Bare fingertips on our prosthetic hand would be too slippery to hold a bottle, so each of the five gets two grip pads. One pad has to suit every place. The tightest is on the little finger, with about 12 mm free along the finger and 12 mm across its rounded palm side. The tips can be given a seat up to 2 mm deep of whatever outline you choose.

At worst a single pad holds a 0.5 kg object alone, 4.9 N along its face. It touches skin, hand cream and household objects, indoors. A technician should be able to peel off a worn one and fit another. With ten to a hand and 30 hands a year, we need 300.

One size for ten places means fitting the little finger: 8 mm along it and 8.5 mm across when curved. The pad is a plain rectangle of 1.5 mm sheet, about 8 × 8.1 mm flat, laid round the fingertip through 60 degrees at an outer radius of 8.5 mm.

Nitrile rubber grips well and stands up to skin oils and cream. The 4.9 N spreads over about 59 mm² of bond, under 0.1 MPa of shear, so a bonded joint is enough and needs no hooks or lips.

A laser cuts the 300 from sheet without a die or mould. The thin sheet bends to the curve by hand as it is glued, so no forming step is needed and a spare can be stored flat.

CAD program (FreeCAD, mm):

```python
"""Short pad."""

import math
import FreeCAD as App
import Part
from FreeCAD import Vector

LINK_PAD_T, LINK_PAD_R, LINK_PAD_ARC, LINK_PAD_L = 1.5, 8.5, 60, 8
GLUE = 0.05
play = 0.0
over = 0.0

inner = LINK_PAD_R - LINK_PAD_T - (GLUE if play else 0)
arc = LINK_PAD_ARC + 2 * math.degrees(play / inner)
length = LINK_PAD_L + 2 * play
base = Vector(0, 0, -length / 2)

pad = Part.makeCylinder(LINK_PAD_R + over, length, base, Vector(0, 0, 1), arc)
pad.rotate(Vector(0, 0, 0), Vector(0, 0, 1), -90 - arc / 2)
pad = pad.cut(Part.makeCylinder(inner, length, base))

result = pad
Part.show(result)
```
